Please design the lid that closes the electronics end of a robot joint, 105 mm across. Measure rearward from its seam with the housing, and take x to the right, y up and angles anticlockwise as seen from the housing.

The housing offers a rebate 102.5 mm across and 1.7 mm deep. Four metal posts, 10 mm across, on an 86 mm circle at 45° and every 90°, must pass through to the arm's link, which they meet at 9.5 mm. Four more posts on the same circle, at -10, 70, 103 and 190°, end at 6.3 mm and take M3 screws.

Two sockets stand at x = ±5.8, y = -40, with their mouths at 12.8 mm; each plug needs 9 × 12.4 mm, centred 1.75 mm nearer the axis. Beside them, up to y = -16, capacitors and a loop of leads reach 12 mm. The rest of the electronics stays within 5.8 mm. A 15 mm tube turns in the centre and ends at 8.5 mm. Between its pads the link is hollow to 17.5 mm.

Expect knocks and frequent plugging. Yearly need: 3,000.

Only the sockets, the capacitors and the loop of leads are tall, so I keep the cover shallow and raise a round hood over them, 41 mm across at its face. The hood ends 15.5 mm behind the seam, inside the link's hollow. Deepening the whole cover would run into the link's pads.

Glass-filled nylon stands the knocks, and one moulding includes hood, plug windows and countersinks. The floor is 2.2 mm thick, the hood's face 1.8 mm. The hood's side leans 9°, so it leaves the mould easily.

The cover lands on the four screw posts and stops 0.1 mm short of the housing, so the screws pull on metal and not on the seam. A lip 1.1 mm thick enters the rebate with 0.2 mm a side. The holes for the link's posts have about 0.5 mm all round, which keeps the cover out of the load path. The centre hole clears the turning tube by 0.3 mm.

The model, in CadQuery:

```python
"""Rear cover. z = 0 is the hood's face, and z runs forward to the seam with the housing at 15.5."""

import math
import cadquery as cq

OUTER_R = 52.5
REAR_Z = 7  # cover's rear face
SEAM_Z = 15.5  # cover to body
COVER_END_R = 52.3
SEAM_BREAK = 0.2
HOOD_R, HOOD_OFFSET, HOOD_TAPER = 20.5, 29.5, 9
DRAFT = 1
LEAD_IN = 0.4
ROOT_R = 0.5  # at the floors of moulded pockets
M3_CLEAR = 3.4
SINK_D = 6.9  # countersink for ISO 10642 M3
REBATE_R, REBATE_Z = 51.25, 17.2  # takes the cover's lip
MOUNTS = 4
MOUNT_R = 43
MOUNT_START = 45
MOUNT_D = 10
COVER_POSTS = (-10, 70, 103, 190)
COVER_POST_R = 43
COVER_T, HOOD_FLOOR, HOOD_WALL, COVER_EDGE = 2.2, 1.8, 2, 0.8
COVER_GAP, COVER_PLAY, COVER_LIP_T, COVER_HOLE_R = 0.1, 0.2, 1.1, 7.8
WINDOW, WINDOW_SHIFT = (9, 12.4), 1.75  # passes a Micro-Fit plug with its latch
BUS_SOCKETS = [(-5.8, -40), (5.8, -40)]  # middle of the four pins


def lean(height, angle=DRAFT):
    return height * math.tan(math.radians(angle))


def polar(radius, angle):
    return radius * math.cos(math.radians(angle)), radius * math.sin(math.radians(angle))


def section(*corners):
    """Half section to revolve: corners (r, z), or (r, z, radius) where rounded."""
    points = [corner[:2] for corner in corners]
    half = cq.Sketch().polygon(points + points[:1])
    for r, z, radius in (corner for corner in corners if len(corner) == 3):
        half = half.reset().vertices(cq.selectors.NearestToPointSelector((r, z, 0))).fillet(radius)
    return half.reset()


top, floor, lip = SEAM_Z - COVER_GAP, REAR_Z + COVER_T, REBATE_R - COVER_PLAY
lip_z, bore, room = REBATE_Z - LEAD_IN, lip - COVER_LIP_T, HOOD_R + lean(HOOD_FLOOR, HOOD_TAPER) - HOOD_WALL

profile = section(
    (COVER_HOLE_R + lean(COVER_T), REAR_Z), (COVER_END_R, REAR_Z, COVER_EDGE), (OUTER_R, top - SEAM_BREAK), (OUTER_R - SEAM_BREAK, top),
    (lip + lean(lip_z - top), top), (lip, lip_z - 0.3), (lip - 0.3, lip_z), (bore + 0.05, lip_z), (bore, top),
    (bore - lean(top - floor), floor, 0.6), (COVER_HOLE_R, floor))
cover = cq.Workplane("XZ").placeSketch(profile).revolve(360, (0, 0, 0), (0, 1, 0))

# hood over the sockets and capacitors
hood = cq.Workplane(obj=cq.Solid.makeCone(
    HOOD_R, HOOD_R + lean(REAR_Z, HOOD_TAPER), REAR_Z, cq.Vector(0, -HOOD_OFFSET, 0)))
cover = cover.union(hood.faces("<Z").edges().fillet(COVER_EDGE))

hollow = cq.Workplane(obj=cq.Solid.makeCone(
    room, room + lean(floor - HOOD_FLOOR, HOOD_TAPER / 2), floor - HOOD_FLOOR, cq.Vector(0, -HOOD_OFFSET, HOOD_FLOOR)))
cover = cover.cut(hollow.faces("<Z").edges().fillet(ROOT_R))

windows = (
    cq.Sketch()
    .push([(x, y + WINDOW_SHIFT) for x, y in BUS_SOCKETS])
    .rect(*WINDOW)
    .reset()
    .vertices()
    .fillet(1)
    .reset()
)
cover = cover.cut(cq.Workplane("XY").placeSketch(windows).extrude(HOOD_FLOOR, taper=DRAFT))

mounts = (
    cq.Workplane("XY", origin=(0, 0, REAR_Z))
    .polarArray(MOUNT_R, MOUNT_START, 360, MOUNTS)
    .circle(MOUNT_D / 2 + 0.6)
    .extrude(COVER_T, taper=DRAFT)
)
cover = cover.cut(mounts)

# seen from the rear, so the angles run the other way
rear = cq.Workplane(cq.Plane(origin=(0, 0, REAR_Z), xDir=(1, 0, 0), normal=(0, 0, -1)))
cover = (
    cover.copyWorkplane(rear)
    .pushPoints([polar(COVER_POST_R, -angle) for angle in COVER_POSTS])
    .cskHole(M3_CLEAR, SINK_D, 90)
)

result = cover
```
